Please design the 70 L liquid tank of a spray drone. It holds crop chemicals, and sees up to 1.9 g.

Coordinates: z up from the ground, y toward the tail, x = 0 in the middle.

- It stands on three weighing feet. Their tops are at x = ±215, y = -51, z = 591, sloping down to the rear by 16.7 degrees, and at x = 0, y = 200, z = 536, level.
- Side beams run below the front feet, from x = 200 to 230 on each side.
- A rear crossbeam fills the space from z = 408 up to 505. Its front edge runs at y = 106 between x = ±110, and from there to y = 96 at x = ±196.
- The battery's back is at y = -182, above z = 449. Its corner bumpers reach y = -178, up to z = 485.
- Filler: a round neck of 104 mm, rim at y = 110, z = 830.
- Drain: a round neck of 62 mm, facing down, rim at y = -134, z = 194. It must empty fully.
- Keep within x = ±245 and in front of y = 430.

The tank lifts out upward, once the battery is out. We build 20,000 a year.

The frame leaves a wide space above and a narrow one between the beams, so the tank takes both. The upper body spreads to x = ±233 and stands on the feet with two shoulders and a rear overhang. The waist drops between the beams at x = ±190, 10 mm clear of each. It all lifts straight out.

Below the waist the walls slope inward, about 50 degrees from the vertical, to a small sump over the drain, so the last litres run out.

The rear overhang must empty too. A level floor would end at the waist in a lip 1.4 mm high, which holds back about 25 mL, and a film besides. So the floor falls forward by 2 degrees, and by 1 degree toward the middle. The shoulders' edge then stands 3.8 mm above its lowest line, so a round gutter in the middle leads through that edge into the waist. The sump's floor falls toward the drain by 2 degrees as well, since a level one would keep a film on the 65 mm behind the drain.

The rear foot's designer is asked to slope the foot's top with the floor: by 2 degrees, up toward the tail, and still at z = 536 over y = 200. The foot must also stay behind y = 135, clear of the gutter.

HDPE resists the chemicals, and fittings of the same plastic can be welded on. It is blow moulded, since no core could leave a body with a waist and two narrow necks. The mould parts on the middle plane, so all walls lean or round away from it. The wall is 3 mm nominal.

Edges have a 16 mm radius, so the plastic doesn't thin out at the corners. A hollow blend joins waist and shoulders, where the weight turns into the feet. Two shallow flutes stiffen the waist's front corners. The volume should be checked by filling the first tanks.

CAD program (CadQuery, mm):

```python
"""Tank."""

import math
import cadquery as cq

SIDES = (1, -1)  # left, right
DRAFT = 1
UP = (0, 0, 1)
BEAM_X = 215
BEAM_H = 56
BEAM_START = (-392, 632)
BEAM_SLOPE = 16.7
REAR_TOP = 505
CELL_Y = -60
REAR_CELL_Y = 200
CELL_BALL = (20, 8)
TANK_WALL, TANK_R, TANK_COVE = 3, 16, 15
TANK_FRONT = ((0, -168, 408), 1.5, 4.5)
TANK_UPPER = [TANK_FRONT, ((0, 0, 800), 90, 88.5), ((233, 0, 0), 90, 0), ((233, -90, 0), 45, 0), ((0, 388, 0), 178.5, 0), ((233, 237, 0), 119, 0), ((233, 0, 738), 90, 45), ((0, 388, 758), 178, 45),
              ((233, 237, 722), 119, 42), ((0, -140, 762), 2, 45), ((0, 388, 580), 178, -45), ((233, 237, 566), 119, -45)]
TANK_WAIST = [((190, 0, 0), 90, 0), ((190, -116, 0), 50, 0), ((0, 100, 0), 178.5, 0), ((190, 72, 0), 135, 0)]
TANK_FUNNEL = [((190, 0, 358), 90, -50), ((190, -116, 352), 50, -48), ((0, 100, 372), 178, -50)]
FLUTE_AT, FLUTE_Z, FLUTE_R, FLUTE_DEEP = 28, (385, 505), 26, 5  # up each front corner of the waist, this far along its facet
TANK_SUMP = [((98, 0, 280), 90, -10), ((98, -98, 0), 50, 0), ((0, -6, 280), 178, -15)]
TANK_SUMP_ENDS = [((0, -134, 217.7), 124, -86.4), ((0, 0, 360), 0, 90)]  # the floor falls 2 degrees toward the drain, and 3 toward the middle
FLOOR_FALL = 2  # of the rear overhang's floor, toward the waist
GUTTER_Y, GUTTER_R, GUTTER_FALL = 133.5, 40, 8  # it starts just in front of the rear foot
FILL_Y, FILL_D, FILL_TOP = 110, 104, 830
DRAIN_Y, DRAIN_D, DRAIN_END = -134, 62, 194
FOOT_TOP = 11


def sin(a):
    return math.sin(math.radians(a))


def cos(a):
    return math.cos(math.radians(a))


def tan(a):
    return math.tan(math.radians(a))


def point(place, at=(0, 0, 0)):
    return cq.Vector(*(place * cq.Location(at)).toTuple()[0])


def way(place, along=(0, 0, 1)):
    return point(place, along) - point(place)


def facet(at, azimuth, elevation):
    return cq.Vector(at), cq.Vector(sin(azimuth) * cos(elevation), -cos(azimuth) * cos(elevation), sin(elevation))


def core(facets, r):
    """The body within these facets (point, normal) and their mirror images, less r all round."""
    block = cq.Workplane(origin=(0, 0, -400)).box(2000, 2000, 2000, centered=(True, True, False))
    for at, normal in facets:
        for s in SIDES if abs(normal.x) > 1e-6 else (1,):
            p = at - normal * r
            plane = cq.Plane(origin=(s * p.x, p.y, p.z), normal=(s * normal.x, normal.y, normal.z))
            block = block.cut(cq.Workplane(plane).box(8000, 8000, 5000, centered=(True, True, False)))
    return block.solids().val()


def facets(rows):
    return [facet(*row) for row in rows]


def beam_z(y):
    return BEAM_START[1] - (y - BEAM_START[0]) * tan(BEAM_SLOPE)


def cell_places():
    z = beam_z(CELL_Y) + BEAM_H / 2 / cos(BEAM_SLOPE)
    top = [cq.Location((s * BEAM_X, CELL_Y, z), (1, 0, 0), -BEAM_SLOPE) for s in SIDES]
    return [*top, cq.Location((0, REAR_CELL_Y, REAR_TOP), (0, 0, 1), 90)]


def foot_places():
    """At the centres of the load cells' balls, 11 mm under the feet's tops; under the shoulders they lean with the tank's draft."""
    left, right, rear = (cell * cq.Location((0, 0, CELL_BALL[0])) for cell in cell_places())
    return [left * cq.Location((0, 0, 0), (0, 1, 0), -DRAFT), right * cq.Location((0, 0, 0), (0, 1, 0), DRAFT), rear]


def cove(a, b, share, r):
    """A facet of the hollow blend between two facets, this share of the way round."""
    (p, u), (q, v) = a, b
    near, far, both_ways = p.dot(u) + r, q.dot(v) + r, u.dot(v)
    centre = (u * (near - far * both_ways) + v * (far - near * both_ways)) * (1 / (1 - both_ways**2))
    turn = u.getAngle(v)
    normal = (u * math.sin((1 - share) * turn) + v * math.sin(share * turn)).normalized()
    return centre - normal * r, normal


def tank_core():
    """Its shoulders and its rear overhang stand on the three feet."""
    side, _, rear = (point(foot, (0, 0, FOOT_TOP)) for foot in foot_places())
    shoulder = (side, way(foot_places()[0], (0, 0, -1)))
    overhang = (rear, cq.Vector(tan(DRAFT), tan(FLOOR_FALL), -1).normalized())
    upper, waist, funnel, sump, ends = (facets(rows) for rows in (TANK_UPPER, TANK_WAIST, TANK_FUNNEL, TANK_SUMP, TANK_SUMP_ENDS))
    front = facet(*TANK_FRONT)
    bodies = [
        [*upper, shoulder, overhang],
        [front, *waist, *funnel, facet(side + cq.Vector(0, 0, 80), 0, 90), facet((0, 0, 250), 0, -90)],
        [front, *sump, *ends],
    ]
    for share in (0.25, 0.5, 0.75):
        coves = [cove(wall, shoulder, share, TANK_COVE) for wall in waist]
        bodies.append([*upper, *coves, facet(rear - cq.Vector(0, 0, 90), 0, -90)])
    bodies.append([front, *(cove(*pair, 0.5, 2 * TANK_COVE) for pair in zip(sump, funnel)), *ends])
    first, *others = [core(body, TANK_R) for body in bodies]
    return first.fuse(*others).clean().Solids()[0]


def grown(body, r):
    """The body with r more all round, its edges and corners rounded."""
    shells = body.shell([], r).Shells()
    return cq.Solid.makeSolid(max(shells, key=lambda shell: shell.BoundingBox().DiagonalLength))


def neck(d, at, length, along, inset):
    """From its rim into the tank, flared at the root."""
    r, root = d / 2 - inset, length + inset * tan(30)
    reach = (6 + inset) * tan(30)
    plane = cq.Plane(at, (1, 0, 0), cq.Vector(1, 0, 0).cross(cq.Vector(along)))
    return (
        cq.Workplane(plane)
        .moveTo(0, -inset)
        .lineTo(r, -inset)
        .lineTo(r, root - reach)
        .tangentArcPoint((r + reach * cos(30), root + reach * sin(30)), relative=False)
        .lineTo(r + 7, root + 7 * tan(30))
        .lineTo(r + 7, root + 12)
        .lineTo(0, root + 12)
        .close()
        .revolve(360, (0, 0), (0, 1))
    )


def flutes(inset):
    (at, normal), (z0, z1), r = facet(*TANK_WAIST[1]), FLUTE_Z, FLUTE_R + inset
    axis = at + normal.cross(cq.Vector(UP)) * FLUTE_AT + normal * (FLUTE_R - FLUTE_DEEP)
    shapes = []
    for s in SIDES:
        out = cq.Vector(s * normal.x, normal.y, 0)
        shapes.append(
            cq.Workplane(cq.Plane((s * axis.x, axis.y, 0), out, out.cross(cq.Vector(UP))))
            .moveTo(0, z0 - r)
            .lineTo(2, z0 - r)
            .tangentArcPoint((r, z0 - 2), relative=False)
            .lineTo(r, z1 + 2)
            .tangentArcPoint((2, z1 + r), relative=False)
            .lineTo(0, z1 + r)
            .close()
            .revolve(360, (0, 0), (0, 1))
        )
    return shapes


def gutter(inset):
    """A round trough in the middle, from the rear overhang's lowest line through the shoulders' edge into the waist."""
    rear, r = point(foot_places()[2], (0, 0, FOOT_TOP)), GUTTER_R - inset
    start = cq.Vector(0, GUTTER_Y, rear.z - (rear.y - GUTTER_Y) * tan(FLOOR_FALL))
    along, up = cq.Vector(0, cos(GUTTER_FALL), sin(GUTTER_FALL)), cq.Vector(0, -sin(GUTTER_FALL), cos(GUTTER_FALL))
    return cq.Workplane(cq.Plane(start + up * GUTTER_R - along * 60, up, along)).circle(r).extrude(120)


def tank_skin(body, inset=0):
    skin = (
        cq.Workplane(obj=grown(body, TANK_R - inset))
        .union(neck(FILL_D, (0, FILL_Y, FILL_TOP), 28, (0, 0, -1), inset))
        .union(neck(DRAIN_D, (0, DRAIN_Y, DRAIN_END), 22.5, (0, 0, 1), inset))
        .union(gutter(inset))
    )
    for flute in flutes(inset):
        skin = skin.cut(flute)
    return skin


body = tank_core()
result = tank_skin(body).cut(tank_skin(body, TANK_WALL))
```
